This side plate, 2,000 a year, carries half of a welding clamp's arm and linkage; x runs forward from the cylinder's front face, z up from the rod's axis, and the plate's inner face lies 8 mm beside that axis. It stands on a flange ending at x 9.2, held by two 5/16-18 bolts at z ±23.8, 23.8 mm beside the axis, and clears a 15.82 mm rod, a rod end 20.6 mm high and 15.88 mm wide with 2 mm bevels, its jam nut, 20.2 mm across corners, and a 25.35 mm nose that ends at x 13.5 and centres it. An 18.95 mm roller, 6.25 mm past the inner face, runs from x 73.3 to 136.8 and presses down with 3.64 kN at the front; bolted seats locate a 12.66 mm pivot sleeve, 3 mm in (104.8, 28.6; 2.5 kN upward), an 11.07 mm stop spigot, 2.7 mm in (112.7, 56.4), and 12.5 mm spacers, 1.5 mm in (31, 53.2, 75.5; −23.8), with 5/16 mounting bolts above them at z 23.8. The arm sweeps past two more 5/16 bolt holes at z −23.8, x 97.7 and 119.9; they only take a bolt that ends its opening early, at 79° or 56°.

A thin plate is enough for the seats, but the roller needs depth and the tie bolts need a foot standing out 23.75 mm. Milled from solid, most of the steel would become chips, so at 2,000 a year the plate is forged in C45 with 5° draft. Inner face, foot, track and holes are then machined.

The plate is 6.5 mm thick. The track is also 6.5 mm deep and would cut right through, so a rounded bulge 30 mm wide stands 6.5 mm proud behind it. About 4 mm of steel remains beside the track's corners. The track is 19.05 mm wide, 0.1 mm more than the roller, and open at the front for machining. It is hardened and ground for the roller, and its width also clears the bevelled rod end.

The foot is 10.3 mm thick at the inner face and about 8.9 mm at the bolts, more than one bolt diameter of thread. An ear rises to z 63.5 to hold the stop.

The model, in FreeCAD:

```python
"""Near plate. x is the brief's x, y is the brief's z, up from the rod's axis, and z runs outward from the inner face, away from the rod."""

import FreeCAD as App
import Part
from FreeCAD import Vector
import math

LEAD_IN = 0.4  # chamfer on bores and shaft ends
BOLT_D = 7.938
BOLT_HOLE = 8.4
TIE = 23.8  # half the square of the tie bolts
HALF = 31.75  # from the axis to the top edge behind the ear, the bottom edge and the foot's outer end
NOSE_D = 25.4
FLANGE_T = 9.2
GAP, PLATE_T = 16, 6.5
DRAFT, EDGE_R = 5, 2.5
PLATE_END, EAR_TOP, EAR_FROM, EAR_SLOPE, CHIN_X = 150.8, 63.5, 84.8, 60, 129
CHIN_R, BEAK_R, EAR_FRONT_R, EAR_REAR_R, EAR_ROOT_R = 10, 16, 5, 6, 8
BULGE_W, BULGE_H, BULGE_BLEND = 30, 6.5, 5
FOOT_H, FOOT_T, FOOT_FILLET, FOOT_R = HALF - GAP / 2, 10.3, 4, 5  # FOOT_T at the inner face
ROW_Z, ROW_X, ROW_PITCH = 23.8, 31, 22.225
UPPER_HOLES = [(ROW_X + k * ROW_PITCH, ROW_Z) for k in range(3)]
LOWER_HOLES = [(ROW_X + k * ROW_PITCH, -ROW_Z) for k in range(5)]
BOLTED = LOWER_HOLES[:3]
SPOT_D, SPOT_DEPTH, FIRST_SPOT_DEPTH = 17.5, 0.2, 0.7
TRACK_W, TRACK_DEPTH, TRACK_R, TRACK_FROM = 19.05, 6.5, 0.762, 20  # the rollers run in it, and it clears rod, jam nut and rod end
RECESS_L, ROD_WAY_D, ROD_WAY_L = 4.6, 19.05, 14  # the foot centres on the nose and clears the rod
PIVOT_X, PIVOT_Z = 104.8, 28.575
STOP_X = 112.7
STOP_Z = 56.4
STOP_SEAT_D = 11.112
PIVOT_D, PIVOT_SEAT_L = 12.7, 3
SPACER_SEAT_D = 12.7
SPACER_SEAT_L = 1.5
PLATE_HOLES = [*LOWER_HOLES[::-1], *UPPER_HOLES, (PIVOT_X, PIVOT_Z)]
FIRST_SPOTS = [UPPER_HOLES[0], LOWER_HOLES[0]]
OTHER_SPOTS = [*UPPER_HOLES[1:], *BOLTED[1:], (PIVOT_X, PIVOT_Z), (STOP_X, STOP_Z)]


def half_section(*points):
    """Half the section of a round piece, as (radius, z) points, to be revolved about Z."""
    corners = [Vector(r, 0, z) for r, z in points]
    return Part.Face(Part.makePolygon(corners + corners[:1]))


def mouthed(d, depth):
    """A flat-bottomed bore or a thread with its chamfer, down from z = 0."""
    section = half_section((0, 0), (d / 2 + LEAD_IN, 0), (d / 2, -LEAD_IN), (d / 2, -depth), (0, -depth))
    return section.revolve(Vector(0, 0, 0), Vector(0, 0, 1), 360)


def along_x(edge):
    """Whether an edge is straight and parallel to x."""
    return abs(abs(edge.Vertexes[0].X - edge.Vertexes[-1].X) - edge.Length) < 1e-4


def drafted_outline(corners, z):
    """The outline at height z, from counterclockwise (x, y, radius) corners at z = 0."""
    inset = z * math.tan(math.radians(DRAFT))
    points = [Vector(x, y, z) for x, y, _ in corners]
    bends = []
    for i, (_, _, radius) in enumerate(corners):
        before = (points[i] - points[i - 1]).normalize()
        after = (points[(i + 1) % len(points)] - points[i]).normalize()
        half_turn = before.getAngle(after) / 2
        inward = Vector(0, 0, 1).cross(before + after).normalize()
        side = 1 if before.cross(after).z > 0 else -1  # -1 in a hollow corner
        r = radius - side * inset if radius else 0
        corner = points[i] + inward * (inset / math.cos(half_turn))
        tangent = r * math.tan(half_turn)
        middle = corner + inward * (side * r * (1 / math.cos(half_turn) - 1))
        bends.append((corner - before * tangent, middle, corner + after * tangent))
    edges = []
    for i, bend in enumerate(bends):
        edges.append(Part.LineSegment(bends[i - 1][2], bend[0]).toShape())
        if corners[i][2]:
            edges.append(Part.Arc(*bend).toShape())
    return Part.Wire(edges)


def plate_forging():
    """The forged side of a plate, above its inner face at z = 0; the foot is still too long."""
    lean = FOOT_H * math.tan(math.radians(DRAFT))
    rear, foot = -FOOT_T, FLANGE_T + FOOT_T
    ear = EAR_FROM + (EAR_TOP - HALF) / math.tan(math.radians(EAR_SLOPE))

    # the plate with the bulge over its track
    points = [Vector(0, y, z) for y, z in (
        (-BULGE_W / 2, PLATE_T), (-2 * HALF, PLATE_T), (-2 * HALF, 0),
        (2 * EAR_TOP, 0), (2 * EAR_TOP, PLATE_T), (BULGE_W / 2, PLATE_T))]
    bulge = Part.Arc(points[-1], Vector(0, 0, PLATE_T + BULGE_H), points[0]).toShape()
    section = Part.Face(Part.Wire(Part.makePolygon(points).Edges + [bulge]))
    forging = section.extrude(Vector(PLATE_END + PLATE_T, 0, 0))
    forging = forging.makeFillet(BULGE_BLEND, [e for e in forging.Edges if along_x(e) and abs(e.CenterOfMass.y) < HALF])

    points = [Vector(x, -2 * HALF, z) for x, z in ((0, 0), (foot, 0), (foot - lean, FOOT_H), (0, FOOT_H), (0, 0))]
    block = Part.Face(Part.makePolygon(points)).extrude(Vector(0, 2 * (HALF + EAR_TOP), 0))
    forging = forging.fuse(block).removeSplitter()
    root = [e for e in forging.Edges
            if foot - lean < e.CenterOfMass.x < foot
            and PLATE_T / 2 < e.CenterOfMass.z < PLATE_T + BULGE_H + 1
            and 1 - 2 * HALF < e.CenterOfMass.y < 2 * EAR_TOP - 1]
    forging = forging.makeFillet(FOOT_FILLET, root)

    corners = [(rear, -HALF, 0), (CHIN_X, -HALF, CHIN_R), (PLATE_END, 0, BEAK_R), (PLATE_END, EAR_TOP, EAR_FRONT_R),
               (ear, EAR_TOP, EAR_REAR_R), (EAR_FROM, HALF, EAR_ROOT_R), (rear, HALF, 0)]
    drafted = Part.makeLoft([drafted_outline(corners, 0), drafted_outline(corners, FOOT_H + 1)], True, True)
    forging = forging.common(drafted)

    ends = [e for e in forging.Edges if along_x(e) and abs(e.CenterOfMass.z - FOOT_H) < 0.01]
    forging = forging.makeFillet(FOOT_R, ends)
    rim = [e for e in forging.Edges
           if along_x(e) and abs(e.CenterOfMass.z - PLATE_T) < 0.01 and abs(e.CenterOfMass.y) > ROW_Z]
    return forging.makeFillet(EDGE_R, rim)


def track():
    """What the mill takes for a roller's track, above z = 0: open at the front, with a lead-in along its mouth."""
    r = TRACK_W / 2
    x = TRACK_FROM + r
    bend = TRACK_R * math.sqrt(0.5)
    points = [Vector(x, y, z) for y, z in (
        (r - TRACK_R, TRACK_DEPTH), (0, TRACK_DEPTH), (0, 0),
        (r + LEAD_IN, 0), (r, LEAD_IN), (r, TRACK_DEPTH - TRACK_R))]
    corner = Part.Arc(points[-1], Vector(x, r - TRACK_R + bend, TRACK_DEPTH - TRACK_R + bend), points[0]).toShape()
    section = Part.Face(Part.Wire(Part.makePolygon(points).Edges + [corner]))
    end = section.revolve(Vector(x, 0, 0), Vector(0, 0, 1), 180)
    run = section.extrude(Vector(PLATE_END, 0, 0))
    return end.multiFuse([run, run.mirror(Vector(0, 0, 0), Vector(0, 1, 0))]).removeSplitter()


def side_plate(*ear_bores):
    """ear_bores: diameter and depth of what holds the stop."""
    bores = [(PLATE_HOLES, BOLT_HOLE, FOOT_H), ([(PIVOT_X, PIVOT_Z)], PIVOT_D, PIVOT_SEAT_L), (BOLTED, SPACER_SEAT_D, SPACER_SEAT_L),
             *[([(STOP_X, STOP_Z)], d, depth) for d, depth in ear_bores]]
    from_inner_face = App.Rotation(Vector(1, 0, 0), 180)
    from_flange = App.Rotation(Vector(0, 1, 0), -90)

    tools = [Part.makeBox(FLANGE_T + 1, 4 * HALF, 2 * HALF, Vector(-1, -2 * HALF, -1)), track()]
    for places, d, depth in bores:
        for x, y in places:
            bore = mouthed(d, depth)
            bore.Placement = App.Placement(Vector(x, y, 0), from_inner_face)
            tools.append(bore)
    for spots, depth in ((FIRST_SPOTS, FIRST_SPOT_DEPTH), (OTHER_SPOTS, SPOT_DEPTH)):
        for x, y in spots:
            tools.append(Part.makeCylinder(SPOT_D / 2, FOOT_H, Vector(x, y, PLATE_T - depth)))
    for y in (-TIE, TIE):
        bore = mouthed(BOLT_D, FOOT_T + FOOT_FILLET)
        bore.Placement = App.Placement(Vector(FLANGE_T, y, TIE - GAP / 2), from_flange)
        tools.append(bore)
    axis = Vector(FLANGE_T, 0, -GAP / 2)
    recess = mouthed(NOSE_D, RECESS_L)
    recess.Placement = App.Placement(axis, from_flange)
    tools.append(recess)
    tools.append(Part.makeCylinder(ROD_WAY_D / 2, ROD_WAY_L, axis, Vector(1, 0, 0)))

    plate = plate_forging()
    for tool in tools:
        plate = plate.cut(tool)
    return plate.removeSplitter()


result = side_plate((BOLT_HOLE, FOOT_H), (STOP_SEAT_D, PIVOT_SEAT_L))
Part.show(result)
```
